Each side of a spraying drone lands on one runner. Two legs meet it, 183 mm before and behind its middle, in moulded tees 46 mm long that will be bored to suit. One 4.2 mm tapping screw locates each tee, from the side. Rubber caps go over the ends.

In the worst landing one runner takes 1,364 N, possibly on a stone midway between the legs. The aircraft must also stand on a 20 degree slope, nose up or down. Its centre of gravity is up to 0.6 m high and 35 mm off the middle.

Mud, stubble and farm chemicals are normal. We need 4,000 a year.

The stone sets the section. With the legs 366 mm apart, 1,364 × 366 / 4 gives 125 N m. A 25 × 1.5 mm tube in 6061-T6 has a section modulus of 614 mm³ and reaches 203 MPa, under its yield of about 240. A 22 mm tube of the same wall would reach 269 MPa and stay bent.

The slope sets the length. The runner must reach 600 × tan 20° + 35 = 253 mm from the middle. I make it 606 mm long, so 303 mm each way, which also carries the ends well past the tees.

It is drawn tube, sawn, drilled in a jig and anodised. Each tee needs one 3.3 mm cross hole. It lies at the side, near the neutral axis for landing loads, so it costs little strength.

CAD program (CadQuery, mm):

```python
"""Skid. It runs along z from one end, so its middle is at z = 303; the holes for the tees' screws run along y."""

import cadquery as cq

BOTH = (1, -1)
PILOT = 3.3
LEG_X = 183
SKID_D = 25
GEAR_WALL = 1.5
SKID_L = 606

SKID_HOLES = [(0, SKID_L / 2 + s * LEG_X) for s in BOTH]

tube = cq.Workplane("XY").circle(SKID_D / 2).circle(SKID_D / 2 - GEAR_WALL).extrude(SKID_L)
holes = cq.Workplane("XZ").pushPoints(SKID_HOLES).circle(PILOT / 2).extrude(SKID_D, both=True)

result = tube.cut(holes)
```
